The front idler of a rubber track is carried by a box tube that slides inside a larger box beam. A level screw above the beam pushes the tube forward, and this part carries the push down to it. Heights count from the screw's axis.

- The screw is M16 and turns in this part.
- The beam's top face is 32 mm below the axis, its wall 4 mm thick. A slot can be cut in it to suit; its ends shall stop the part after 50 mm of travel.
- The sliding tube is 40 mm wide and 90 mm high with 3 mm walls. Its top face is 37 mm below the axis. Both walls can be reamed to suit.
- The push is 5 kN, and 7.9 kN when a stone gets into the track.
- It goes in from above, with the tube already in the beam.
- It works in mud.
- 200 a year.

The screw pushes well above the tube, so this is a bending job. At 7.9 kN the moment at the middle of the tube's upper wall is 7.9 × 38.5 = 304 Nm. A 24 mm shank has a section modulus of about 1,350 mm³ and sees 226 MPa, which C45 bears.

The shank runs through both walls of the tube. That gives a couple over 87 mm, so neither thin wall has to hold the part upright alone.

Above the tube it steps up to a 30 mm head. The step rests on the tube and sets the height, and the head is what meets the ends of the slot. The M16 thread goes right across it, with 7 mm of metal on each side.

Everything but that thread is round, so it is turned from bar and zinc plated. It drops in, is turned into line, and the screw then keeps it there without a clip.

CAD program (build123d, mm):

```python
"""Tension peg."""

from functools import cache
from build123d import *

CORD_IN, CORD_OUT, TREAD = 8, 5, 7  # rubber inside and outside the cords, height of the ribs
TRACK_T = CORD_IN + CORD_OUT + TREAD
ROAD_D = 140
ROAD_Z = TRACK_T + ROAD_D / 2
BLOCK = 45
BEAM_H = 100
BEAM_Z = ROAD_Z + BLOCK / 2 + BEAM_H / 2
BEAM_TOP = BEAM_Z + BEAM_H / 2
SLIDER_H = 90
PEG_D = 24
PEG_HEAD = 30
SCREW_Z = BEAM_TOP + 32


def profile(points):
    """Half the section of a round piece, from (radius, z) points."""
    return Face(Wire.make_polygon([(r, 0, z) for r, z in points]))


def holes(places, d, depth=None):
    with Locations(*places):
        Hole(d / 2, depth)


RUN = 0.06  # how much smaller a pin is than its reamed hole
PEG_FOOT, PEG_NECK, PEG_TOP = BEAM_Z - SLIDER_H / 2 - SCREW_Z, BEAM_Z + SLIDER_H / 2 - SCREW_Z, 16
PEG_LINE = [(PEG_D / 2 - 1, PEG_FOOT), ((PEG_D - RUN) / 2, PEG_FOOT + 1), ((PEG_D - RUN) / 2, PEG_NECK), (PEG_HEAD / 2, PEG_NECK), (PEG_HEAD / 2, PEG_TOP - 2), (PEG_HEAD / 2 - 2, PEG_TOP)]


@cache
def make_tension_peg():
    """It drops into the slider as far as its head, and turns into line with the screw, which keeps it in."""
    with BuildPart() as part:
        revolve(profile([(0, PEG_FOOT), *PEG_LINE, (0, PEG_TOP)]), Axis.Z)
        holes([Plane.YZ], 16)
    return part.part


result = make_tension_peg()
```
